- Holds the shaft end of a small motor upright on the deck of a toy car.
- The motor's round nose is 6.15 mm across and 1.7 mm long; a 2 mm shaft runs out through it. The shaft's axis is 8.7 mm above the deck.
- The deck is 3 mm thick. Measured along the car from under the shaft, it has two slots, 5 × 3.2 mm, at ±6.2 mm, and one screw hole at 0.
- Available screws have 2.3 mm thread and come 5, 6 or 7 mm long.
- A circuit board begins 11.8 mm ahead of the shaft, 3 mm above the deck.
- The shaft drives a gear, so the bracket must not shift along the car.
- In a crash the motor pushes forward with 45 N at shaft height.
- Indoor use; 20,000 a year; assembled by children.

The one screw comes up directly under the motor's nose, and that decides this part. In 3 mm plywood the nose hole's lower edge is 5.65 mm above the deck. A 7 mm screw would need a slit 4.5 mm deep and leave a web of 1.15 mm. The 6 mm screw needs 3.5 mm and leaves 2.15 mm, so I take that one. The slit's end is rounded.

The plate is laser-cut, 22 mm wide and 17 mm high, which stays 0.8 mm clear of the circuit board. The hole is 6.10 mm, a push fit on the nose.

Two tabs fill their slots lengthwise and fix the shaft's place; the screw only holds the plate down. In a crash the plate tips about its front corner, 11 mm from the screw: 45 × 8.7 / 11 is about 36 N of pull. The thread has 3 mm of edge to bite on, which should be tested.

CAD program (build123d, mm):

```python
"""Nose bracket, drawn lying flat: x runs along the car from under the shaft, y is the height above the deck."""

from build123d import *

PLY = 3
TAB_LEAD_IN = 0.5
BRACKET_SCREW = 6
SLIT_W = 1.6
TIP_ROOM = 0.5
MOTOR_NOSE_D = 6.15
MOTOR_H = 8.7
BRACKET_W, BRACKET_H, BRACKET_R = 22, 17, 3
SEAT_PRESS = 0.05  # the motor's nose is a push fit
NOSE_TAB_W, NOSE_TABS = 5, (-6.2, 6.2)
FROM_EDGE = (Align.CENTER, Align.MIN)
TO_EDGE = (Align.CENTER, Align.MAX)


def slit_depth(screw_length):
    return screw_length - PLY + TIP_ROOM


def bracket_blank(tab_width, tabs, slit, screws):
    with BuildSketch() as sketch:
        Rectangle(BRACKET_W, BRACKET_H, align=FROM_EDGE)
        fillet(sketch.vertices().group_by(Axis.Y)[-1], BRACKET_R)
        with Locations([(x, 0) for x in tabs]):
            Rectangle(tab_width, PLY, align=TO_EDGE)
        chamfer(sketch.vertices().group_by(Axis.Y)[0], TAB_LEAD_IN)
        with Locations([(x, 0) for x in screws]):
            RectangleRounded(SLIT_W, 2 * slit, SLIT_W / 3, mode=Mode.SUBTRACT)
    return sketch.sketch


blank = bracket_blank(NOSE_TAB_W, NOSE_TABS, slit_depth(BRACKET_SCREW), [0])
with BuildPart() as part:
    with BuildSketch():
        add(blank)
        with Locations((0, MOTOR_H)):
            Circle((MOTOR_NOSE_D - SEAT_PRESS) / 2, mode=Mode.SUBTRACT)
    extrude(amount=PLY)

result = part.part
```
